Needed: the mount for a small servo motor inside a robot's elbow, adjustable so that its belt can be tightened. We build 800 a year.

Datum: the motor's axis, with x pointing away from the reducer's axis, which is 55.8 mm off.

The motor has a 40 mm square flange, 5 mm thick, a 30 mm pilot 2.5 mm high, and four clearance holes for M4 on a 46 mm circle at 45°. Two posts of the housing, on the shaft's side, end in M4 threads at x = 0, y = ±26.5; their ends lie in one plane. The motor must shift 1.5 mm each way along x. The reducer's pulley, 45 mm across, turns 9 mm beyond the posts' plane. The heads of its six M3 screws, on a 27.5 mm circle, stand 3 mm out of it toward that plane.

Your part also carries a 3 mm thick cable bracket on the motor's side, by two M4 studs, 8 mm long, at x = −40, y = ±6.

At peak torque the belt pulls 126 N, 13 mm beyond the posts' plane. The room is closed and dry.

A flat plate does all of this, so I laser cut it from 4 mm S235, tap it in a jig and zinc plate it.

The motor's screws enter from the motor's side, so the plate itself has the four M4 threads. M4 × 10 screws through the 5 mm flange use the full 4 mm. The pilot hole is 30.4 mm.

Two slots, 4.5 mm wide with 3 mm between their end centres, give the ±1.5 mm for the belt. A 9 mm washer on them clears the motor's flange by 2 mm. At about 4 kN a screw and a friction of 0.1, the two hold 800 N against sliding, well over the belt's pull.

Toward the reducer the outline narrows to a tongue with two more M4 threads for the bracket. The tongue passes under the pulley, and a stud that stands 1 mm through still leaves 8 mm to the pulley's face and 5 mm to the screw heads on it.

The part in CadQuery (millimetres):

```python
"""J4 motor plate."""

import math
import cadquery as cq

MOTOR_PILOT = 30
MOTOR_CIRCLE = 46
MOTOR_SCREW = 4
PLATE = [(16, 16, 5.5), (0, 26.5, 6.5), (-42, 9, 4), (-42, -9, 4), (0, -26.5, 6.5), (16, -16, 5.5)]
THICK = 4
SLOTS = [(0, 26.5), (0, -26.5)]
BRACKET = (-52, 0, 180)
SLOT_TRAVEL = 1.5  # each way, to tension a belt
BRACKET_HOLES = [(-12, -6), (-12, 6)]
CLEAR = {3: 3.4, 4: 4.5, 5: 5.5, 6: 6.6}


def outline(circles):
    """The closed wire round a list of circles."""
    pairs = list(zip(circles, circles[1:] + circles[:1]))
    normals = [math.atan2(b[1] - a[1], b[0] - a[0]) - math.acos((a[2] - b[2]) / math.dist(a[:2], b[:2])) for a, b in pairs]

    def point(c, angle):
        return (c[0] + c[2] * math.cos(angle), c[1] + c[2] * math.sin(angle))

    wire = cq.Workplane("XY").moveTo(*point(circles[0], normals[-1]))
    for k, (a, b) in enumerate(pairs):
        sweep = (normals[k] - normals[k - 1]) % math.tau
        wire = wire.threePointArc(point(a, normals[k - 1] + sweep / 2), point(a, normals[k])).lineTo(*point(b, normals[k]))
    return wire.close()


plate = (
    outline(PLATE)
    .extrude(THICK)
    .faces(">Z")
    .workplane(origin=(0, 0, 0))
    .hole(MOTOR_PILOT + 0.4)
    .pushPoints(SLOTS)
    .slot2D(2 * SLOT_TRAVEL + CLEAR[MOTOR_SCREW], CLEAR[MOTOR_SCREW])
    .cutThruAll()
)

# motor threads
plate = plate.faces(">Z").workplane(origin=(0, 0, 0)).polarArray(MOTOR_CIRCLE / 2, 45, 360, 4).hole(MOTOR_SCREW)

# bracket threads
plate = (
    plate.faces(">Z")
    .workplane(origin=(0, 0, 0))
    .transformed(offset=(BRACKET[0], BRACKET[1], 0), rotate=(0, 0, BRACKET[2]))
    .pushPoints(BRACKET_HOLES)
    .hole(4)
)

result = plate
```
